Front of a robot's status panel, 400 a year, mounted on the side of a cast base and read from the floor. Datum: centre of the base's opening, on its seat; y up.
- Opening 58 x 42; seat at least 80 x 62. Four M3 threads, 7 deep, at (±34, ±25).
- A soft gasket, 68 x 52 outside with corners of 9, needs an even gap of 1.25.
- Circuit board, 55 x 29, its front 8.75 behind the seat, with 3.2 holes at (±23, −5.5) for 2.9 tapping screws.
- The board's display, 25 x 19 and 8 high, is centred at (0, −4), behind a clear pane 35 x 24 x 2.
- Lamp, 5 across, at (−9, 15).
- Push button at (9, 15): M7 bush, clamping a wall of 4 by a nut in front.
- Dust, and a damp cloth.

One moulding replaces a plate and a set of spacers, and small tools like this one suit ABS. The plate is 78 x 60 x 3, with 2° of draft at its edge.

A 6 mm stop round each screw stands 1.25 off the back and bears on the base. So the screws can be pulled tight without crushing the gasket, which nests between the stops.

Two posts, 10 long, carry the board. Their holes, 2.2 to 2.4 across, let the tapping screws cut their own thread, and they pass through the opening with the board. That puts the display's front 1.5 behind the pane.

The pane drops into a recess 1.5 deep from the back, behind a 30 x 20 window whose edges open outward. The lamp has a 5.1 hole. Round the button's 7.2 hole a boss adds 1 mm at the back and makes the 4 mm wall that its bush needs.

The model, in CadQuery:

```python
"""Bezel. z = 0 is its back, from which two posts carry the board. A stop round each screw bears on the base, and sets the gasket's squeeze."""

import cadquery as cq

PANEL = (78, 60)
PANEL_SCREWS = (68, 50)
GASKET_GAP = 1.25
BEZEL_T, DISPLAY, DISPLAY_Y = 3, (30, 20), -4
LAMP_AT, BUTTON_AT = (-9, 15), (9, 15)
BEZEL_STOP_D = 6
PANE = (35, 24)
PANE_SUNK = 1.5
STATUS_BOARD_Y = -5.5
STATUS_POSTS = [(-23, 0), (23, 0)]
STATUS_POST_H = 10


def corners_of(size, at=(0, 0)):
    return [(at[0] + x * size[0] / 2, at[1] + y * size[1] / 2) for x, y in ((-1, -1), (1, -1), (1, 1), (-1, 1))]


def cone(d0, d1, h, at):
    """A frustum down from the back at each point, d0 across at z = 0 and d1 at its tip."""
    frustum = cq.Solid.makeCone(d0 / 2, d1 / 2, h, cq.Vector(0, 0, 0), cq.Vector(0, 0, -1))
    return cq.Workplane("XY").pushPoints(at).eachpoint(lambda loc: frustum.moved(loc))


CLEARANCE = {2.5: 2.9, 3: 3.4, 4: 4.5, 5: 5.5, 6: 6.6}


def rounded(size, radius, at=(0, 0)):
    sketch = cq.Sketch().rect(*size).vertices().fillet(radius).reset()
    return cq.Workplane("XY", origin=(at[0], at[1], 0)).placeSketch(sketch)


posts = [(x, y + STATUS_BOARD_Y) for x, y in STATUS_POSTS]
bezel = (
    rounded(PANEL, 4)
    .extrude(BEZEL_T, taper=2)
    .faces(">Z")
    .edges()
    .chamfer(0.6)
    .union(cone(6.4, 6, STATUS_POST_H, posts))
    .cut(cone(2.2, 2.4, STATUS_POST_H, posts))
    .union(cone(10.4, 10.2, 4 - BEZEL_T, [BUTTON_AT]))
    .union(cone(BEZEL_STOP_D, BEZEL_STOP_D - 0.1, GASKET_GAP, corners_of(PANEL_SCREWS)))
    .cut(rounded(DISPLAY, 1.5, (0, DISPLAY_Y)).extrude(BEZEL_T, taper=-2))
    .cut(rounded((PANE[0] + 0.5, PANE[1] + 0.5), 1, (0, DISPLAY_Y)).extrude(PANE_SUNK, taper=2))
)
bezel = bezel.pushPoints(corners_of(PANEL_SCREWS)).circle(CLEARANCE[3] / 2).cutThruAll()
bezel = bezel.pushPoints([LAMP_AT]).circle(5.1 / 2).cutThruAll()
bezel = bezel.pushPoints([BUTTON_AT]).circle(7.2 / 2).cutThruAll()

result = bezel
```
